Two pushrod guides and the back end of a radio tray need support inside a glider's fuselage, behind the wing, and cooling air must still get past to an outlet further aft. At this station the shell's inside is 76.4 mm wide, 27.0 mm high above the thrust line and 33.4 mm deep below it, with 74.5 mm between its seam lips. From the centre line (y to the right, z up), the guides are 4.5 mm tubes at (−17.6, 3.3) and (17.6, −7.5), running about 4 degrees off the fuselage's axis; the tray's tongue, 24 × 3 mm, slides in lengthwise at z = −15.5 and brings less than 10 N, and the wing's fairing comes down to z = 24 from above; six a year.

The loads are small and all the interfaces are holes in one plane, so 3 mm plywood, laser-cut, is enough. The outline follows the shell less a 0.1 mm glue gap, with flat sides that pass between the lips.

The guide holes are 4.8 mm. The 0.3 mm over the tube lets it run through at its slant, and glue fills the rest. The tongue's slot is 24.6 × 3.3 mm, free enough to slide, since the tray must come out for service.

The plate ends at z = 11 on top, well clear of the fairing. A notch 19 mm wide runs from there down to z = −9. Two upright slots of 24 × 8.5 mm and one of 36 × 8 mm near the belly join it in letting the air through. At least 2.7 mm of wood stays round each guide hole.

CAD program (build123d, mm):

```python
"""Rear former, drawn flat: the sketch's x is the glider's y (to the right), its y the glider's z (up), and the thickness runs aft.

The fuselage's rows and the pushrods' frames are in the glider's own coordinates, x aft from the spinner's tip.
"""

import math
from bisect import bisect
from build123d import *

FUSELAGE = [
    (51, 26.0, 26.0, 2.00, 26.0, 2.00),
    (100, 31.0, 31.6, 1.92, 30.0, 2.00),
    (160, 35.6, 37.6, 1.77, 33.2, 2.03),
    (220, 38.5, 41.5, 1.69, 34.3, 2.07),
    (257, 39.6, 42.8, 1.66, 34.5, 2.08),
    (316, 40.6, 43.0, 1.80, 34.5, 2.10),
    (380, 41.0, 40.3, 2.15, 34.5, 2.25),
    (440, 40.9, 36.5, 2.48, 34.5, 2.42),
    (506, 40.3, 32.0, 2.55, 34.5, 2.55),
    (573, 38.6, 26.8, 2.45, 34.0, 2.60),
    (640, 35.4, 22.0, 2.35, 31.6, 2.60),
    (700, 32.1, 18.6, 2.25, 27.6, 2.60),
    (767, 27.2, 15.6, 2.15, 22.0, 2.60),
    (820, 22.6, 13.6, 2.20, 17.4, 2.55),
    (869, 17.5, 12.0, 2.40, 13.0, 2.50),
    (905, 13.0, 11.0, 2.60, 10.2, 2.40),
    (960, 6.0, 9.0, 2.60, 6.5, 2.20),  # keel under the tailplane
]
SHELL_WALL, LIP_HEIGHT, GLUE, SLIP = 0.85, 3, 0.1, 0.3  # glue line; play of what comes apart
RIB = 0.8
BAY_FRONT = 256
TAIL_TE, TAIL_SWEEP = 995.3, 4.4
ELEVATOR_CHORD = 14.4
ROD_Y = 9.4
HORN_PIN_Z = 9.5
ROD_SPAN, ROD_SKEW, ELEVATOR_ARM = 511, 0.75, 11  # pin to pin; off square to the hinge, so that the clevises lie in the open bay; servo arm
GUIDE_D = 4.5
PLY = 3
FORMER_X = {"motor": 106, "nose": 137, "wing": BAY_FRONT - 4, "middle": 380, "rear": 556, "boom": 745}
TRAY_Z = -11
TRAY_TAB = 24
SERVO_TRAY_Z = TRAY_Z - PLY
TAIL_SERVO = (23.5, 26.5, 8, 6, -3.25, 4.2)
SERVO_SPACER = 1  # under the tail servos' lugs: the pushrods' wires then cross with 1.7 between them


def tan(degrees):
    return math.tan(math.radians(degrees))


def curve(points, tangents=None):
    return Edge.make_spline([Vector(p) for p in points], tangents, parameters=list(range(len(points))), scale=False)


def fuselage_row(x):
    """The row at x, on a smooth curve through the given rows."""
    xs = [row[0] for row in FUSELAGE]
    k = min(max(bisect(xs, x) - 1, 0), len(xs) - 2)
    step = xs[k + 1] - xs[k]
    t = (x - xs[k]) / step

    def slope(j, i):
        rates = [(FUSELAGE[n + 1][i] - FUSELAGE[n][i]) / (xs[n + 1] - xs[n]) for n in (max(j - 1, 0), min(j, len(xs) - 2))]
        return step * sum(rates) / 2 if rates[0] * rates[1] > 0 else 0

    weights = ((1 + 2 * t) * (1 - t) ** 2, t * (1 - t) ** 2, t * t * (3 - 2 * t), t * t * (t - 1))
    return [sum(w * v for w, v in zip(weights, (FUSELAGE[k][i], slope(k, i), FUSELAGE[k + 1][i], slope(k + 1, i)))) for i in range(1, 6)]


def oval(x, side, inset):
    """Half width, height and fullness of the upper (1) or lower (-1) half section."""
    half, height, upper, depth, lower = fuselage_row(x)
    return (half - inset, height - inset, upper) if side > 0 else (half - inset, depth - inset, lower)


def half_width(x, z, inset=0.0):
    half, height, n = oval(x, 1 if z > 0 else -1, inset)
    return half * (1 - (abs(z) / height) ** n) ** (1 / n)


def arch(x, side, inset=0.0, start=0.0):
    """The half section from right to left, beginning at start above or below the seam."""
    half, height, n = oval(x, side, inset)
    first = math.atan2(start / height, half_width(x, side * start, inset) / half) if start else 0
    points = []
    for k in range(17):
        turn = first + (math.pi - 2 * first) * k / 16
        r = (abs(math.cos(turn)) ** n + abs(math.sin(turn)) ** n) ** (-1 / n)
        points.append((x, half * r * math.cos(turn), side * height * r * math.sin(turn)))
    return curve(points)


def tail_te(y):
    return TAIL_TE - y * tan(TAIL_SWEEP)


TAIL_FRAME = {s: Pos(tail_te(ROD_Y) - ELEVATOR_CHORD, s * ROD_Y, 0) * Rot(0, 0, s * TAIL_SWEEP) for s in (1, -1)}
TAIL_SERVO_Z = {s: SERVO_TRAY_Z - PLY / 2 + s * (PLY / 2 + SERVO_SPACER + TAIL_SERVO[2] / 2) for s in (1, -1)}
ROD_RISE = {s: math.asin((HORN_PIN_Z - z - ELEVATOR_ARM) / ROD_SPAN) for s, z in TAIL_SERVO_Z.items()}
ROD_PLAN = {s: TAIL_FRAME[s] * Rot(0, 0, -s * ROD_SKEW) for s in (1, -1)}
ROD_FRAME = {s: ROD_PLAN[s] * Pos(0, 0, HORN_PIN_Z) * Rot(0, -math.degrees(ROD_RISE[s]), 0) for s in (1, -1)}


def spot(frame, x=0.0, y=0.0, z=0.0):
    return (frame * Pos(x, y, z)).position


def rod_at(side, x):
    """Where an elevator's pushrod passes the station x."""
    a, b = spot(ROD_FRAME[side]), spot(ROD_FRAME[side], -ROD_SPAN)
    return a + (b - a) * ((x - a.X) / (b.X - a.X))


def former_blank(name, inset=0.0):
    """The fuselage's inside at a former, with flat sides that pass between the lips."""
    x = min((FORMER_X[name], FORMER_X[name] + PLY), key=lambda at: sum(oval(at, 1, 0)[:2]) + oval(at, -1, 0)[1])
    outline = Face(Wire([arch(x, side, SHELL_WALL + GLUE + inset) for side in (1, -1)]))
    with BuildSketch() as blank:
        add(Plane.YZ.offset(x).to_local_coords(outline))
        Rectangle(2 * half_width(x, LIP_HEIGHT, SHELL_WALL + 2 * GLUE + RIB), 100, mode=Mode.INTERSECT)
    return blank.sketch


def guide_holes(name):
    return [(p.Y, p.Z) for p in (rod_at(s, FORMER_X[name] + PLY / 2) for s in (1, -1))]


with BuildPart() as former:
    with BuildSketch():
        add(former_blank("rear"))
        with Locations((0, 36)):  # open above, for the fairing's ribs
            Rectangle(100, 50, mode=Mode.SUBTRACT)
        with Locations((0, 12)):
            RectangleRounded(19, 42, 7, mode=Mode.SUBTRACT)
        with Locations((-27, -5), (27, -5)):
            SlotOverall(24, 8.5, rotation=90, mode=Mode.SUBTRACT)
        with Locations((0, SERVO_TRAY_Z - PLY / 2)):  # the servo tray's tongue slides in
            Rectangle(TRAY_TAB + 2 * SLIP, PLY + SLIP, mode=Mode.SUBTRACT)
        with Locations((0, -25)):
            SlotOverall(36, 8, mode=Mode.SUBTRACT)
        with Locations(*guide_holes("rear")):
            Circle(GUIDE_D / 2 + 0.16, mode=Mode.SUBTRACT)
    extrude(amount=PLY)

result = former.part
```
